Between a robot's roll and bend axes sits this body, loaded with up to 2,300 N m about either; 400 a year. From the wrist centre, with x forward along the roll axis and y along the bend axis, the roll reducer's face lies at x −201 with a 166 mm spigot and twelve M10 on 144 mm, and a shaft cartridge enters from the rear with a 72 mm body, a 96 mm flange seated at x −190.5 and four M4 on 85 mm. The bend reducer seats at y −92, with a 168 mm pilot 36 mm deep and ten M8 on 192 mm; a 50 x 72 x 12 bearing at y 37 to 49 and a 50 x 68 x 8 seal beyond it share its axis. Bevel gears about 69 mm across meet at the centre in grease, and a fork swings 125° either way outside, between y −113 and y 60. The fork's gear chamber, 63 mm across, runs parallel to the bend axis and 95 mm from it, from y −34 on; at the bend reducer's seat the fork comes within 114 mm of that axis. A grease nipple M10 x 1 stands on top, above the wrist centre.

Two axes cross at a right angle here, with gears running where they meet, so the body is a hollow T. Ductile iron suits the joint torques in this narrow space, and sand casting forms the crossing bores with a core.

A drum of 226 mm takes the bend reducer, and a barrel of 100 mm on the far side takes the support bearing. The barrel ends at y 57, 3 mm short of the fork. Bearing and reducer share one axis, and an error between their seats would load both, so the two are ground in one set-up, coaxial within 0.02 mm.

The neck to the roll flange is 104 x 86 mm outside with large corner radii, round a 74 mm bore that clears the gears. It is slim so the fork can swing past: at 125° the fork's gear chamber would clear a neck 90 mm high by only 1 mm, and the fork would pass a square rim on the drum at 1 mm all the way round. Raw sand castings can vary by that much, so the neck is 86 mm high, and the drum's rim has a 5 mm chamfer, cut with its face. Both gaps are 3 mm, and the neck keeps a 6 mm wall, bent at about 42 MPa by 2,300 N m. At the rear, register, cartridge shoulder and 72 mm seat are bored from one side. Lead-ins on the seats protect seal and O-ring.

The part in CadQuery (millimetres):

```python
"""Wrist body."""

import math
import cadquery as cq

PITCH = {4: 0.7, 8: 1.25}
CLEARANCE = {10: 11}
HEAD = {10: 16}  # ISO 4762
WAYS = {"+X": (1, 0, 0), "-X": (-1, 0, 0), "+Y": (0, 1, 0), "-Y": (0, -1, 0), "+Z": (0, 0, 1)}


def facing(way, x=0, y=0, z=0):
    """The plane through a point that looks along an axis."""
    return cq.Plane((x, y, z), (0, 1, 0) if "X" in way else (1, 0, 0), WAYS[way])


def polar(radius, angle):
    return radius * math.cos(math.radians(angle)), radius * math.sin(math.radians(angle))


def circle_of(count, diameter, start=0):
    return [polar(diameter / 2, start + 360 * k / count) for k in range(count)]


def outline(points):
    """A sketch through (u, v) corners; a third number rounds that corner."""
    sketch = cq.Sketch().face(cq.Wire.makePolygon([cq.Vector(*p[:2]) for p in points], close=True))
    for u, v, *radius in points:
        if radius:
            sketch = sketch.vertices(cq.selectors.NearestToPointSelector((u, v, 0))).fillet(radius[0]).reset()
    return sketch


def turn(profile, on):
    """Revolves (diameter, z) corners about the normal of a plane."""
    half = outline([(d / 2, *rest) for d, *rest in profile])
    return cq.Workplane(cq.Plane(on.origin, on.xDir, -on.yDir)).placeSketch(half).revolve(360, (0, 0, 0), (0, 1, 0))


def bored(on, points, profile):
    """Cutters with (diameter, depth) corners, going down from points on a plane."""
    cutter = turn([(0, 0), *[(d, -depth) for d, depth in profile]], cq.Plane.XY()).val()
    return cq.Workplane(on).pushPoints(points).eachpoint(lambda loc: cutter.moved(loc), True)


def drilled(on, points, d, depth):
    return bored(on, points, [(d, 0), (d, depth - 0.3 * d), (0, depth)])


def spot_faced(on, points, d, depth):
    return bored(on, points, [(d, 0), (d, depth), (0, depth)])


def tapped(on, points, m, thread, pitch=None):
    """Tapped holes; a thread stands at its major diameter."""
    pitch = pitch or PITCH[m]
    d = round(m - pitch, 1)
    depth = math.ceil(thread + 2 * pitch + 0.3 * m)
    return bored(on, points, [(m, 0), (m, thread), (d, thread), (d, depth - 0.3 * d), (0, depth)])


def thread_length(m, length, grip):
    """The thread for a cap screw. grip: what it clamps."""
    return math.ceil(length - grip + 1.5 * PITCH[m])


def seat(on, d, height, lead=0):
    """A round cut in a casting, standing on its floor. lead: the length of a fit's lead-in."""
    top = height + 0.5
    mouth = [(d, height - lead), (d + 2 * (lead + 0.5) * LEAD_SLOPE, top)] if lead else [(d, top)]
    return turn([(0, 0), (d, 0), *mouth, (0, top)], on)


STOCK = 3  # machining stock on castings
LEAD_SLOPE, SEAL_LEAD = math.tan(math.radians(30)), 2  # lead-in of the seats in castings; its length at the cartridge and the support bearing, where the other seats have 1
TOOLING_D = 6.5  # holes for the fixture's screws
FOREARM_LENGTH = 1280
ROLL_OUTPUT, ROLL_HEIGHT = 166, 79
ROLL_BOLTS, ROLL_BOLT_M, ROLL_GRIP, ROLL_SINK = circle_of(12, 144), 10, 13, 9
BEND_PILOT, BEND_BACK = 168, 36
BEND_BOLTS = circle_of(10, 192)
NOSE_X = 1000
SUPPORT_BEARING = (50, 72, 12)
TIGHT = 0.02
SUPPORT_NEST = SUPPORT_BEARING[1] - TIGHT
WRIST_FLANGE_D, WRIST_BACK, WRIST_FLANGE_X = 183, -205, -183
WRIST_NECK, NECK_ROOM, BARREL_D, BARREL_END = (104, 86, 40), 76, 100, 57
BEND_SEAT = -92
CHEEK_SEAL = (50, 68, 8)
WRIST_DRUM = [(0, -STOCK), (226, -STOCK), (226, 28, 6), (190, 46, 10), (BARREL_D, 55, 8), (BARREL_D, BARREL_END - BEND_SEAT + STOCK), (0, BARREL_END - BEND_SEAT + STOCK)]
DRUM_RIM = [(214, 1), (230, -7), (230, 1)]  # what a 5 mm chamfer takes off the drum's rim, so that the fork passes at 3 mm
BEND_ON = facing("-Y", y=BEND_SEAT)
SUPPORT_Y = BARREL_END - CHEEK_SEAL[2] - SUPPORT_BEARING[2]
ROLL_FACE = FOREARM_LENGTH - NOSE_X - ROLL_HEIGHT
PINION_FLANGE_D, PINION_FLANGE_X, SHIM_T = 96, 191, 0.46  # the shim is picked to set the mitre gears' mesh
PINION_ON = facing("-X", SHIM_T - PINION_FLANGE_X)
NIPPLE_M, NIPPLE_PITCH = 10, 1  # DIN 71412
WRIST_NIPPLE = facing("+Z", 0, 0, BARREL_D / 2 + 0.5)


def wrist_skin():
    flange = turn([(0, WRIST_BACK - STOCK), (WRIST_FLANGE_D, WRIST_BACK - STOCK), (WRIST_FLANGE_D, WRIST_FLANGE_X - 1, 3), (112, WRIST_FLANGE_X + 3, 10), (80, WRIST_FLANGE_X + 22), (0, WRIST_FLANGE_X + 22)], facing("+X"))
    width, length, radius = WRIST_NECK
    neck = (
        cq.Workplane("YZ", origin=(WRIST_FLANGE_X - 5, -3, 0))
        .rect(width, length)
        .extrude(5 - WRIST_FLANGE_X)
        .edges("|X")
        .fillet(radius)
    )
    drum = turn(WRIST_DRUM, facing("+Y", y=BEND_SEAT))
    boss = turn([(0, -6), (24, -6), (20, 0), (0, 0)], WRIST_NIPPLE)
    return flange.union(neck).union(drum).union(boss)


def wrist_room():
    floor = BEND_SEAT + BEND_BACK + 2
    neck = turn([(0, WRIST_BACK - 8), (66, WRIST_BACK - 8), (66, -158), (NECK_ROOM - 2, -152), (NECK_ROOM - 2, 0), (0, 0)], facing("+X"))
    drum = turn([(0, BEND_SEAT - 8), (BEND_PILOT - 2 * STOCK, BEND_SEAT - 8), (BEND_PILOT - 2 * STOCK, floor), (NECK_ROOM + 2, floor + 6, 4), (NECK_ROOM + 2, 11), (63, 18), (63, BARREL_END + 8), (0, BARREL_END + 8)], facing("+Y"))
    return neck.union(drum)


cuts = [
    seat(facing("-X", WRIST_BACK), WRIST_FLANGE_D + 6, STOCK),  # flange face
    seat(facing("-X", -ROLL_FACE), ROLL_OUTPUT, 4, 1),  # roll register
    seat(PINION_ON, PINION_FLANGE_D + 2, ROLL_FACE - PINION_FLANGE_X + SHIM_T),  # cartridge shoulder
    seat(facing("-X", -154), 72, PINION_FLANGE_X - SHIM_T - 154, SEAL_LEAD),  # cartridge seat
    seat(BEND_ON, 232, STOCK),  # drum face
    seat(facing("-Y", y=BEND_SEAT + BEND_BACK + 1), BEND_PILOT, BEND_BACK + 1, 1),  # coaxial reducer register
    seat(facing("-Y", y=SUPPORT_Y + SUPPORT_BEARING[2]), SUPPORT_NEST, SUPPORT_BEARING[2] + 24, SEAL_LEAD),  # coaxial bearing seat
    seat(facing("+Y", y=BARREL_END), BARREL_D + 4, STOCK),  # barrel face
    seat(facing("+Y", y=BARREL_END - CHEEK_SEAL[2] - 1), CHEEK_SEAL[1], CHEEK_SEAL[2] + 1, 1),  # seal seat
    turn(DRUM_RIM, BEND_ON),
]

holes = [
    tapped(BEND_ON, BEND_BOLTS, 8, thread_length(8, 25, 9.5)),
    tapped(PINION_ON, circle_of(4, 85, 45), 4, thread_length(4, 12, 5 + SHIM_T)),
    tapped(WRIST_NIPPLE, [(0, 0)], NIPPLE_M, 18, NIPPLE_PITCH),
    drilled(facing("-Y", y=BEND_SEAT - STOCK), [BEND_BOLTS[k] for k in (0, 2, 3, 7, 8)], TOOLING_D, 54),
    spot_faced(facing("+X", ROLL_GRIP + ROLL_SINK - ROLL_FACE), ROLL_BOLTS, HEAD[ROLL_BOLT_M] + 1.5, ROLL_SINK),
    drilled(facing("+X", ROLL_GRIP - ROLL_FACE), ROLL_BOLTS, CLEARANCE[ROLL_BOLT_M], ROLL_GRIP + 0.3 * CLEARANCE[ROLL_BOLT_M] + 1),
]

piece = wrist_skin().cut(wrist_room())
for tool in cuts + holes:
    piece = piece.cut(tool)

result = piece
```
